- Seals the joint between an air valve's body and its piston housing, and links two air holes in the housing.
- Positions are (across, up) from the centre of the joint's lower edge, in mm.
- Supply air crosses the joint at (0, 4.7), through a 1.2 mm hole in the body and one of about 1 mm in the housing.
- Drive air leaves the housing at (0, 7.1) and must re-enter it at (−2.8, 7.1). Both holes narrow to 0.8 mm inside. The body is flat there.
- The housing can have a recess 1.0 mm deep that follows the gasket with 0.15 mm of play. The two parts meet face to face round it.
- Keep clear of the cylinder's mouth, from 10.7 up, a hollow from 3 across, and a 2.2 mm screw hole at (−5.7, 2.8).
- Supply is constant, up to 7 bar. Drive air swings between 0 and 7 bar, 3 times a second. 0 to 45 °C, no oil in the air.
- Yearly need: 200,000.

A leak from supply to drive air could shift the valve unasked, so both passages get a full rubber border in one piece.

The supply hole is 1.3 mm wide. The drive link is a slot 1.2 mm wide and 4 mm long, which joins the two drive holes within the gasket itself. Pressed from 1.25 to 1 mm, the rubber spreads by about 0.13 mm at each edge, which narrows the slot to about 0.9 mm. With the recess 1 mm deep that leaves about 0.9 mm² of passage, against 0.5 mm² in a 0.8 mm hole, so it does not throttle the air. The link needs no channel of its own in housing or body.

Rubber 1 mm wide surrounds both openings, and 1.15 mm separates them. The gasket is 1.25 mm thick in a 1.0 mm recess. The faces therefore close on a squeeze of 0.25 / 1.25 = 20%, whatever the screws' torque.

Nitrile suits compressed air at these temperatures. The gasket is compression moulded and parted at half its height, which keeps flash off both sealing faces.

The model, in FreeCAD:

```python
"""Housing gasket."""

import FreeCAD as App
import Part
from FreeCAD import Vector

SUPPLY_Z = 4.7
DRIVE_Z = 7.1
FEED_AT = (5.45, -2.8)
BEAD = 1
GASKET_T = 1.25


def housing_ways(grow=0):
    """The supply way's mouth, and the link from the drive way to the cylinder's feed."""
    centre = Vector(0, SUPPLY_Z, 0)
    mouth = Part.makeCylinder(0.65 + grow, GASKET_T, centre)
    # the seam faces the link, where the bead covers it
    mouth = mouth.rotated(centre, Vector(0, 0, 1), 90)

    r = 0.6 + grow
    x0, x1 = FEED_AT[1], 0
    low, high = DRIVE_Z - r, DRIVE_Z + r
    outline = Part.Wire([
        Part.LineSegment(Vector(x0, low, 0), Vector(x1, low, 0)).toShape(),
        Part.Arc(Vector(x1, low, 0), Vector(x1 + r, DRIVE_Z, 0), Vector(x1, high, 0)).toShape(),
        Part.LineSegment(Vector(x1, high, 0), Vector(x0, high, 0)).toShape(),
        Part.Arc(Vector(x0, high, 0), Vector(x0 - r, DRIVE_Z, 0), Vector(x0, low, 0)).toShape(),
    ])
    link = Part.Face(outline).extrude(Vector(0, 0, GASKET_T))
    return mouth.fuse(link)


seal = housing_ways(BEAD).cut(housing_ways()).removeSplitter()

result = seal
Part.show(result)
```
